The fixed mast of a stacker ends lower than its top guide roller has to stand; this piece bridges the difference, one on each side. Datum: x from the fork heel toward the tail, y from the middle, z from the floor.
- Upright below: its web is 16 thick, y = 314 to 330, x = 104 to 215, sawn off at z = 2,230.
- Guide roller: a weld-on stub with a 40 mm spigot, 11.5 long, axis at x = 135, z = 2,315, facing the middle of the truck; its tread is centred on y = 292.5.
- Wear pad: two M6 screws at x = 202.3, z = 2,267 and 2,293.
- Track wiper: two M8 bolts at x = 130, z = 2,244 and 2,264; its block lies flat on the inner face from z = 2,234 to 2,274.
- The moving crosshead comes down to z = 2,360 directly above.
- The roller pushes forward with up to 6.5 kN.
- 240 a year, identical for both sides if possible.

The simplest extension of the upright is its own web carried on: a flat plate 16 mm thick and 111 mm wide, butt-welded to the sawn end. Flanges are not needed up here. The roller's 6.5 kN acts 85 mm above the weld, which makes 0.55 kNm and only 17 MPa in the plane of the plate. The roller also runs 29.5 mm inside the middle of the plate's thickness and twists it with 0.19 kNm, which makes 22 MPa of shear. With the direct shear, the equivalent stress stays just under 50 MPa. It is S355, laser-cut.

A square lower end would not be enough for this weld. The seam has to be ground flush on both faces, because the wiper lies on the inner one from 4 mm above the joint and the head of its lower bolt on the outer one from about 7 mm. Ground flush, a square joint holds only as deep as the arc bites, some 3 mm from each face, and about 10 of the 16 mm stay unjoined. So that the flush seam still carries the full section, the lower end has a bevel of 7 mm x 45 degrees on both faces, milled after the laser; with both alike, the piece still serves both sides. Between them stands a nose of 2 mm, which the root runs melt through; bevels of 6 mm would leave 4. They end 2.5 mm below the edge of the wiper's lower hole.

The top edge is at z = 2,350, so 10 mm stay free under the crosshead. That leaves 15 mm of steel above the stub's hole. The rear top corner is cut away from (215, 2,315) to (160, 2,350), where nothing is fixed.

The stub's hole is 40.2 mm, for an easy fit before welding. The pad and wiper holes are plain clearance holes of 6.6 and 9 mm. The pad's are too small for a clean laser cut through 16 mm, so they are drilled. Every hole goes straight through, so one piece serves both sides.

CAD program (CadQuery, mm):

```python
"""Head plate."""

import cadquery as cq

SIDES = (-1, 1)
CLEAR = {3: 3.4, 4: 4.5, 5: 5.5, 6: 6.6, 8: 9, 10: 11, 12: 13.5, 16: 17.5}

CHANNEL_TRACK = 79  # rolled to 0.5 either way; it takes the combined rollers of 77.7 that are sold for mast profile Standard 2
CHANNEL_WALL = 16
CHANNEL_D, ROLLER_INSET = CHANNEL_TRACK + 2 * CHANNEL_WALL, 55  # a roller's axis stands so far inside the face of the flange that it bears on
OUTER_X, OUTER_Y, OUTER_TOP, HEAD_TOP = 160, 330, 2230, 2350
INNER_X = 135
INNER_BACK = INNER_X + ROLLER_INSET
STUB_HOLE = 40.2
WELD_BEVEL = 7  # on both faces of the lower end, for a seam that is ground flush; the nose of 2 between them melts through
TOP_ROLLER_Z = 2315
PAD, PAD_PITCH, PAD_Z = (24, 30, 50), 26, 2280  # wear pad behind the moving mast's track
PAD_X = INNER_BACK + 0.3 + PAD[0] / 2
TRACK_WIPER, WIPER_BOLT_X, WIPER_BOLT_PITCH = (64, 30, 40), 130, 20  # it scrapes the moving mast's track under the top roller
TRACK_WIPER_Z = TOP_ROLLER_Z - 41 - TRACK_WIPER[2] / 2
WIPER_BOLTS = [(WIPER_BOLT_X, TRACK_WIPER_Z + k * WIPER_BOLT_PITCH / 2) for k in SIDES]
PAD_SCREWS = [(PAD_X, PAD_Z + k * PAD_PITCH / 2) for k in SIDES]


def make_head_plate():
    x0, x1 = OUTER_X + ROLLER_INSET - CHANNEL_D, OUTER_X + ROLLER_INSET
    plate = (
        cq.Workplane("XZ", origin=(0, OUTER_Y, 0))
        .polyline([(x0, OUTER_TOP), (x1, OUTER_TOP), (x1, HEAD_TOP - 35), (OUTER_X, HEAD_TOP), (x0, HEAD_TOP)])
        .close()
        .extrude(CHANNEL_WALL)
    )
    plate = plate.edges("|Y").edges(">X").edges(">Z").fillet(10)
    plate = plate.edges("|Y").edges(">Z").fillet(20)
    plate = plate.edges("|X").edges("<Z").chamfer(WELD_BEVEL)
    return (
        plate.copyWorkplane(cq.Workplane("XZ", origin=(0, OUTER_Y - CHANNEL_WALL, 0)))
        .pushPoints([(INNER_X, TOP_ROLLER_Z)])
        .hole(STUB_HOLE)
        .pushPoints(WIPER_BOLTS)
        .hole(CLEAR[8])
        .pushPoints(PAD_SCREWS)
        .hole(CLEAR[6])
    )


result = make_head_plate()
```
